This joins torso, roof, head, arms, bonnet and bumper of a toy robot. Datum: neck axis, mid-plane; millimetres, same both sides.

- Roof: 3 mm pins on the neck axis, from 20.6 out; its ears begin 25.5 out.
- Head: same axis, own 3 mm pin; arms 9.6 to 13.6 out; folds down, to 52 ahead.
- Torso: 3 mm pin, 70 ahead, 30 down; lugs 13 to 17.2 out. Folded, its back, 13 down, bears the chest.
- Arm strut: turns on a 3 mm pin, 49 out, 29 ahead; hub from 8.3 down.
- Arm crank: fixed 3 mm pin, 40 out, 21 ahead; crank from 6.8 down.
- Slider: 8.2 × 1.5, 32.6 out, moves 13.4 lengthwise.
- Bonnet: seats 8.6 down; screws 20.6 out, 32 ahead, and 41.6 out, 43.2 ahead. The top of each strut's pin turns in it, from 1.6 up.
- Bumper: seats 74 ahead; screws 20.25 out, 22 down.
- Head spring: 0.5 mm wire, coil 5.3 across, on the neck axis at the mid-plane; one leg, 1.8 to the right, points down and is held here.
- Door springs: one round each strut's hub, shuts the arm with 21 N mm; one leg bears on a post here, 37.7 out, 31 ahead.
- Headlamps: 3 mm LEDs, 57 out, 43 ahead, glued in from below.
- Loads: 5 N at the torso pin, 0.14 N m on an arm, a steady upward pull of 10 N on each crank's pin from its clutch spring.
- 100,000 yearly.

So many pivots must keep their distances that one moulding is better than several joined ones. I take ABS and a flat plate of 1.8 mm, drawn upward, with ears and posts on both faces. Only the cross pins and the front screws need side cores.

The arms load the plate most. At both arm pivots a pad doubles it to 3.6 mm, and the strut's pin runs in a post 14.8 mm long. Draft widens its bore to 3.4 mm at the top, so the post alone would let the pin lean by 1°. The bonnet holds the pin's upper end, so a hanging arm cannot tilt it much.

At the neck there are two ears a side. The inner one holds the head's pin tightly; the outer one lets the roof's pin turn. The torso's pin is pressed into ears that start 0.3 mm outside its lugs.

Two rails guide each slider, and lips hold it down. The plate is cut through under the lips, so they form without slides.

Sloped ribs beside the opening centre the head as it folds. Two ribs underneath rest on the torso's back.

The model, in FreeCAD:

```python
"""Carrier, drawn where it lies when the robot is folded into a car: x to its left, y backward, z up.
The brief's datum, the neck axis, lies at y = -200, z = 43."""

import math
import FreeCAD as App
import Part
from FreeCAD import Vector

DRAFT, CORE_DRAFT = 0.8, 0.55  # degrees, on walls and on core pins
GEAR_PLAY = 0.12
GLUE_GAP = 0.06
LEAD_IN = 0.4  # chamfer at the mouth of a bore that takes a pin
SIDES = (1, -1)  # left, right
SCREW_L = 8
CLEAR = 2.9
PILOT = 2.1
LIFT_AXIS = (-88, 27)
CHEST_AXIS = (-270, 13)
NECK_AXIS = (-200, 43)  # roof and head on the carrier
PIN = 3  # axles and main hinges
PIN_SEAT = 2.96
BONNET_SCREWS = [(20.6, -232), (41.6, -243.2)]
BUMPER_SCREW, BUMPER_SEAT = (20.25, 21), -274
LED_D = 3
HEADLAMP_LED = (57, -243)
CARRIER_Z = (32.6, 34.4)
CARRIER = [(0, -192), (38.5, -192), (38.5, -211), (53.5, -222), (53.5, -235), (60.2, -238), (60.2, -246.2), (52, -246.6), (46, -252), (22, -267), (0, -267)]
CHEST_EAR_X = (17.5, 23)
CHEST_STOP = (24, 26, -211, -202)  # the ribs that lie on the torso's back in the car
NECK_EARS_X = ((14, 17), (21.6, 25.1))
HEAD_ROOM_X = 13.9
HEAD_GUIDE = (1.1, 2.2, 2.8)  # the ribs that lead the folding head into its opening: lead-in, width and height
STRUT_AT, CONTROL_AT = (49, -229), (40, -221)
STRUT_Z = (34.7, 40.7)
CRANK_Z = (36.2, 38.6)
END_PLAY = 0.1
SHOULDER_Z = (19.8, 46.8)
SHOULDER_BOSS = 7
SHOULDER_PAD = [(39.3, -213), (53.2, -222.3), (53.2, -240.6), (39.3, -240.6)]  # doubles the plate round both pivots
SPRING_POST = (11.5, 4.4)
SPRING_POST_WAY = 190
SLIDER_X = 32.6
SLIDER_W = 8.2
SLIDER_Z = (34.5, 36)
GUIDE_Y, GUIDE_LIPS = (-227, -195), (-203, -196.5)
NECK_ARM_X = (9.6, 13.6)
SPRING_WIRE = 0.5
SPRING_R = 2.4
SPRING_TURNS = 5.25
SPRING_PITCH = 0.7
BACK_Y = (-86.8, -85)
TORSO_BACK_Z = LIFT_AXIS[1] + BACK_Y[1] - LIFT_AXIS[0]  # where this face lies in the car
DOOR_COIL_Z = STRUT_Z[1] + 2.1  # middle of the door spring


def tan(degrees):
    return math.tan(math.radians(degrees))


def spot(axis, uv, level):
    """The point of an outline that is seen along the axis: (y, z) along x, (x, z) along y, (x, y) along z."""
    u, v = uv
    return Vector(*{"x": (level, u, v), "y": (u, level, v), "z": (u, v, level)}[axis])


def polar(centre, r, degrees):
    return centre[0] + r * math.cos(math.radians(degrees)), centre[1] + r * math.sin(math.radians(degrees))


def rect(u0, u1, v0, v1):
    return [(u0, v0), (u1, v0), (u1, v1), (u0, v1)]


def whole(half):
    """A half outline and its mirror image."""
    return [*half, *[(-u, v) for u, v in reversed(half) if u]]


def both(*shapes):
    return [*shapes, *[shape.mirror(Vector(0, 0, 0), Vector(1, 0, 0)) for shape in shapes]]


def inset(outline, by):
    points = [complex(*p) for p in outline]
    turn = 1j * math.copysign(1, sum((a.conjugate() * b).imag for a, b in zip(points, points[1:] + points[:1])))
    normals = [turn * (b - a) / abs(b - a) for a, b in zip(points, points[1:] + points[:1])]
    moved = [p + by * (m + n) / (1 + (m.conjugate() * n).real) for p, m, n in zip(points, normals[-1:] + normals, normals)]
    return [(p.real, p.imag) for p in moved]


def closed(rings):
    return Part.Solid(Part.Shell([Part.Face(Part.makePolygon([*ring, ring[0]])) for ring in rings]))


def prism(axis, outline, root, tip, draft=DRAFT):
    """The outline at root, narrowing by its draft toward tip."""
    a = [spot(axis, p, root) for p in outline]
    b = [spot(axis, p, tip) for p in inset(outline, abs(tip - root) * tan(draft))]
    return closed([a, b, *[(a[k - 1], a[k], b[k], b[k - 1]) for k in range(len(a))]])


def block(x0, x1, y0, y1, z0, z1):
    return prism("z", rect(x0, x1, y0, y1), z0, z1, 0)


def post(axis, at, d, root, tip, draft=DRAFT):
    """A round boss that is d across at its tip and grows toward its root."""
    base, way, length = spot(axis, at, root), spot(axis, (0, 0), tip - root), abs(tip - root)
    if draft:
        return Part.makeCone(d / 2 + length * tan(draft), d / 2, length, base, way)
    return Part.makeCylinder(d / 2, length, base, way)


def rod(axis, at, d, start, end):
    return post(axis, at, d, start, end, 0)


def pin_bore(at, d, bottom, mouth):
    """The side core for a pin's bore along x, with its lead-in."""
    return rod("x", at, d, bottom, mouth).fuse([post("x", at, d, mouth, mouth - LEAD_IN, 45), rod("x", at, d + 2 * LEAD_IN, mouth, 120)])


def funnel(at, d, mouth, way):
    """The lead-in of a bore along z that goes that way from its mouth."""
    return post("z", at, d - 0.1, mouth - 0.1 * way, mouth + LEAD_IN * way, 40)


def web(outline, faces, root, eyes=()):
    """A plate that stands along z: its outline and round eyes seen along x, its two faces drafted both ways from root."""
    low, high = sorted(faces)
    plate = prism("x", outline, low - 1, high + 1, 0)
    if eyes:
        plate = plate.fuse([rod("x", at, d, low - 1, high + 1) for at, d in eyes])
    middle, reach = (low + high) / 2, (high - low) / 2 / tan(0.56)
    return plate.common(prism("y", [(low, root), (middle, root - reach), (high, root), (middle, root + reach)], -400, 0, 0))


def carrier_bores():
    (inner, step), (_, outer) = NECK_EARS_X
    neck = pin_bore(NECK_AXIS, PIN + GEAR_PLAY, step + 1, outer - 0.2).fuse(rod("x", NECK_AXIS, PIN_SEAT, inner - 1, step + 2))
    sideways = both(neck, pin_bore(CHEST_AXIS, PIN_SEAT, CHEST_EAR_X[0] - 1, CHEST_EAR_X[1] - 0.3))
    return [*sideways, *both(rod("y", BUMPER_SCREW, PILOT, BUMPER_SEAT + SCREW_L - 1, -400))]


def spring_post():
    return polar(STRUT_AT, SPRING_POST[0], SPRING_POST_WAY)


low, top = CARRIER_Z
(y, z), (cy, cz) = NECK_AXIS, CHEST_AXIS
lip_z, (lip_front, lip_back) = SLIDER_Z[1] + 0.2, GUIDE_LIPS

carrier = prism("z", whole(CARRIER), low, top, 0)
neck_ears = [web([(y - 8, low + 1), (y - 3.6, z + 1), (y + 3.6, z + 1), (y + 7, low + 1)], faces, top, [(NECK_AXIS, 7.6)]) for faces in NECK_EARS_X]
chest_ear = web([(-262, low + 1), (-267, low + 1), (BUMPER_SEAT - 0.06, 27), (BUMPER_SEAT + 0.1, cz), (cy + 3.6, cz - 1)], CHEST_EAR_X, low, [(CHEST_AXIS, 7.6)])
guides = [prism("z", rect(SLIDER_X + side * (SLIDER_W / 2 + 0.15), SLIDER_X + side * (SLIDER_W / 2 + 1.45), *GUIDE_Y), low + 1, SLIDER_Z[1]) for side in SIDES]
lips = [prism("z", rect(SLIDER_X + side * (SLIDER_W / 2 + u), SLIDER_X + side * (SLIDER_W / 2 + w), lip_front, lip_back), v, lip_z + 1.1) for side in SIDES for u, v, w in ((-1.3, lip_z, 1), (0.15, low + 1, 1.45))]
xs, ys = STRUT_AT
posts = [rod("z", STRUT_AT, SHOULDER_BOSS + 0.4, top - 0.5, STRUT_Z[0] - END_PLAY), post("z", STRUT_AT, SHOULDER_BOSS - 0.4, low, SHOULDER_Z[0]), prism("z", SHOULDER_PAD, low + 0.5, 2 * low - top, 3),
         web([(ys - 2.5, low + 0.5), (ys - 2.7, SHOULDER_Z[0] + 1), (ys - 4, SHOULDER_Z[0] + 1), (ys - 17, low - 1), (ys - 17.2, low + 0.5)], (xs - 0.9, xs + 0.9), low),
         post("z", CONTROL_AT, 5.9, top - 0.5, CRANK_Z[0]), post("z", CONTROL_AT, 6.4, low + 0.5, TORSO_BACK_Z + 0.3),
         post("z", spring_post(), SPRING_POST[1], top - 0.5, DOOR_COIL_Z + 2.4), prism("z", rect(*CHEST_STOP), low + 0.5, TORSO_BACK_Z + 0.03)]
lead_in, wide, high = HEAD_GUIDE
slope = prism("y", [(HEAD_ROOM_X - lead_in, top - high), (HEAD_ROOM_X + 2 * lead_in, top + 2 * high), (HEAD_ROOM_X - lead_in, top + 2 * high)], -260, y, 0)
ribs = [prism("z", rect(HEAD_ROOM_X - 0.5, HEAD_ROOM_X + wide, -258, y - 6), low + 1, top + high).cut(slope), prism("z", [(28, -258), (45, -247.7), (45.8, -249), (28.8, -259.3)], low + 1, top + 1.2, 0)]
stop = prism("z", rect(NECK_ARM_X[0] - 1, NECK_EARS_X[0][0] + 0.5, y + 3.4, y + 7.6), low + 1, z - 4.55)
carrier = carrier.fuse(both(*neck_ears, chest_ear, *guides, *lips, *posts, *ribs, stop)).removeSplitter()

windows = [block(SLIDER_X + side * (SLIDER_W / 2 - 1.4), SLIDER_X + side * (SLIDER_W / 2 + 0.2), lip_front - 0.2, lip_back + 0.2, low - 1, lip_z) for side in SIDES]
holes = [*[rod("z", at, CLEAR, 30, 40) for at in BONNET_SCREWS], rod("z", HEADLAMP_LED, LED_D + GLUE_GAP, 30, 40)]
pilots = [post("z", STRUT_AT, PIN + GEAR_PLAY, top + 1, SHOULDER_Z[0] - 0.1, CORE_DRAFT), rod("z", CONTROL_AT, PIN_SEAT, 29, 37), funnel(CONTROL_AT, PIN_SEAT - 0.3, CRANK_Z[0], -1),
          post("z", spring_post(), 1.5, low - 2, DOOR_COIL_Z - 4, CORE_DRAFT)]
opening = prism("z", whole([(SPRING_R + 2, y + SPRING_R + SPRING_WIRE / 2), (HEAD_ROOM_X - 5, y + SPRING_R + SPRING_WIRE / 2), (HEAD_ROOM_X, y), (HEAD_ROOM_X, -252), (9, -258)]), top + 0.1, low - 1)
carrier = carrier.cut([*both(*windows, *holes, *pilots), opening, *carrier_bores()]).removeSplitter()

leg = -SPRING_PITCH * SPRING_TURNS / 2
fork = [block(leg + side * SPRING_WIRE, leg + side * (SPRING_WIRE + 1.2), y + 0.6, y + 4, low, top) for side in SIDES]  # a fork for the head spring's leg
carrier = carrier.fuse(fork).removeSplitter()
cradle = prism("z", rect(leg + 1.4, 3.2, y - SPRING_R - 2, y + SPRING_R + 2), low, z - 0.6)
cradle = cradle.cut(rod("x", NECK_AXIS, 2 * SPRING_R + SPRING_WIRE + 0.2, -5, 5))  # and a cradle for its coil
carrier = carrier.fuse(cradle).removeSplitter()

result = carrier
Part.show(result)
```
